Inside each hollow lift link of a standing wheelchair, a rod keeps the backrest upright as the link swings.

- Joins two parallel crank pins, 466 mm apart. This length must match the link's.
- Pins: 12 mm diameter, 10.9 mm long, running in flanged bushes of 14 mm outside diameter, flange 20 × 1 mm. A 1.5 mm shim lies on the far side.
- Each crank pin stands 25 mm from a link pivot, whose boss is 25 mm in diameter. The link's inner wall is 37 mm from the pivots' line.
- The rod swings 24.75° either way from square to the cranks.
- Load: 6.7 kN pull, 2.7 kN push.
- Enclosed and dry; 600 a year.

Space is tight, so the rod is a flat steel bar rather than a tube. Flange and shim leave 8.4 mm of the pin, and 7.94 mm plate fills it.

The eyes are 22 mm across. That leaves 1.5 mm to the pivot's boss and 1 mm to the link's wall. At the ends of the swing the shank comes within 22.7 mm of the pivot, so at 18 mm wide it passes the boss by 1.2 mm.

In pull, the eye is weakest: 6700 / ((22 − 14) × 7.94) = 105 MPa, well within S355. In push, the bar buckles across its thickness at π² × 210,000 × 751 / 466² = 7.2 kN, against 2.7 kN. Aluminium of this section would buckle at a third of that, below the load.

The outline is laser-cut. Both eyes are then reamed in one jig, which sets the 466 mm. Zinc plating protects it.

CAD program (CadQuery, mm):

```python
"""Levelling rod."""

import cadquery as cq

LINK_L = 466
CRANK_D = 12
ROD_T, ROD_W, ROD_EYE = 7.94, 18, 22  # pulls 6.7 kN under the armrests, pushes 2.7 kN under the backrest, buckles at 7.2

centres = [(0, 0), (LINK_L, 0)]

eyes = cq.Workplane("XY").pushPoints(centres).circle(ROD_EYE / 2).extrude(ROD_T)

rod = (
    cq.Workplane("XY")
    .box(LINK_L, ROD_W, ROD_T, centered=(False, True, False))
    .union(eyes)
    .edges("|Z")
    .filter(lambda e: abs(abs(e.Center().y) - ROD_W / 2) < 0.01)
    .fillet(15)
    .faces(">Z")
    .workplane(origin=(0, 0, 0))
    .pushPoints(centres)
    .hole(CRANK_D + 2)
)

result = rod
```
